- Joins an optical encoder's glass disc to a motor shaft and runs in the encoder's own bearings, at up to 4000 rpm.
- Datum: the end face of the shaft's stub; positive is away from the motor.
- Stub: 7.98 mm across, 17 mm long, M3 thread 8 mm deep, end face bearing between 2 and 3.5 mm radius.
- Two bearings 12 x 21 x 5 between -7.7 and +3.5 mm. A spring pushes their outer rings apart with 20 N, so the inner rings must be held.
- Disc: 26 x 9 x 1 mm, seat at +9 mm, to be centred by camera before it is fixed.
- Circuit board with a 10 mm hole from +17.5 to +19.1 mm; loose wires lie behind it and must not be rubbed.
- The hub also turns inside two fixed 14 mm holes: a spring plate's from -10 to -9.7 mm, and a second circuit board's from +6.5 to +7.5 mm.
- The hub is set to any angle on the stub and clamped from behind, through the 10 mm hole. Torque to hold: 0.02 N m.
- 12,000 a year.

Bore, bearing seat and disc seat must run true to each other, so they are turned in one chucking. 303 stainless cuts freely and needs no coating beside the glass.

The 8 mm bore slides on the stub until a 3.5 mm web meets its end. An M3 screw through the web at 1.2 N m clamps with about 2000 N. At friction 0.15 on a 2.75 mm radius it holds 0.8 N m.

The bearing seat is 11.975 mm, which leaves a film for retaining compound. A 14.5 mm shoulder and a circlip groove at the other end hold the inner rings. The disc sits on an 8.9 mm pilot in its 9 mm bore, so it can be shifted to centre.

The hub ends 1 mm inside the board's 10 mm hole, clear of the wires. A 6 mm recess takes the screw head. A slot 2.4 mm wide in the end face lets a hollow key set the angle and hold it while the screw is tightened.

CAD program (CadQuery, mm):

```python
"""Encoder hub.

z = 0 is the hub's open end, 10.7 mm on the motor's side of the stub's end face; z rises away from the motor.
A name that ends in _X is a station along the motor, measured from the motor's mounting face; the stub's end face is at 123.
"""

import cadquery as cq

CLEAR = {2: 2.2, 3: 3.4, 4: 4.5}  # clearance holes
BOND_PLAY = 0.025  # for retaining compound, which spares thin bearing rings a press
ENCODER_BEARING = (12, 21, 5)  # 6801
CLIP_T, CLIP_SLOT = 1, 1.1  # DIN 471
HUB_CLIP_GROOVE = 11.5
ENCODER_WAVE = (20.6, 17.2, 0.25, 1.2)  # 1.8 high when free, 20 N as fitted: it pushes the two outer rings apart, back to back
FLANGE_T = 10
FRAME_X, FRAME_L = FLANGE_T, 92
REAR_X = FRAME_X + FRAME_L
REAR_T = 7
COVER_PILOT_H = 4
COVER_X = REAR_X + REAR_T
GLUE_LINE = 0.05
STUB_D = 8
STUB_END_X = 123
SPRING_X = COVER_X + COVER_PILOT_H
SPRING_T = 0.3
HOUSING_X = SPRING_X + SPRING_T
HOUSING_NOSE = 2
HOUSING_NECK_L = 2
BEARING_PITCH = ENCODER_BEARING[2] + ENCODER_WAVE[3]
HOUSING_SEAT = HOUSING_NOSE + BEARING_PITCH + ENCODER_BEARING[2]
HOUSING_H = HOUSING_SEAT + HOUSING_NECK_L
DECK_H = 1
DETECTOR_X = HOUSING_X + HOUSING_H + DECK_H
HOLDER_H = 11
BOARD_X = DETECTOR_X + HOLDER_H
BOARD_T = 1.6
DISC_X = DETECTOR_X + 2.5
DISC_BORE = 9
HUB_X, HUB_SHOULDER_D, HUB_SHOULDER_L, HUB_WEB, HUB_RECESS_D = 112.3, 14.5, 1.5, 3.5, 6
HUB_END_X = BOARD_X + BOARD_T - 1  # the hub ends inside the main board's bore, so the harness behind the board can't rub on it
HUB_SLOT_W, HUB_SLOT_DEEP = 2.4, 1.5  # a hollow key in this slot turns the hub to any angle on the stub, and holds it while its screw is tightened


def half_section(corners):
    """The sketch of a round piece, from corners (radius, z)."""
    return cq.Workplane("XZ").polyline(corners).close()


HUB_CLIP, HUB_SHOULDER, HUB_FLOOR, HUB_DISC, HUB_L = (x - HUB_X for x in (HOUSING_X + HOUSING_NOSE - CLIP_T, HOUSING_X + HOUSING_SEAT, STUB_END_X, DISC_X, HUB_END_X))
HUB_R, HUB_PILOT_R = (ENCODER_BEARING[0] - BOND_PLAY) / 2, DISC_BORE / 2 - GLUE_LINE

groove, bore, screw = HUB_CLIP_GROOVE / 2, STUB_D / 2, CLEAR[3] / 2
hub = half_section([
    (bore + 0.3, 0), (HUB_R - 0.3, 0), (HUB_R, 0.5), (HUB_R, HUB_CLIP), (groove, HUB_CLIP), (groove, HUB_CLIP + CLIP_SLOT), (HUB_R, HUB_CLIP + CLIP_SLOT),
    (HUB_R, HUB_SHOULDER), (HUB_SHOULDER_D / 2, HUB_SHOULDER), (HUB_SHOULDER_D / 2, HUB_SHOULDER + HUB_SHOULDER_L), (HUB_R, HUB_SHOULDER + HUB_SHOULDER_L),
    (HUB_R, HUB_DISC), (HUB_PILOT_R, HUB_DISC), (HUB_PILOT_R, HUB_L - 0.3), (HUB_PILOT_R - 0.3, HUB_L),
    (HUB_RECESS_D / 2, HUB_L), (HUB_RECESS_D / 2, HUB_FLOOR + HUB_WEB), (screw, HUB_FLOOR + HUB_WEB), (screw, HUB_FLOOR), (bore, HUB_FLOOR), (bore, 0.3),
]).revolve(360, (0, 0, 0), (0, 1, 0))
slot = cq.Workplane("XY").workplane(offset=HUB_L).rect(2 * HUB_R, HUB_SLOT_W).extrude(-HUB_SLOT_DEEP)

result = hub.cut(slot)
```
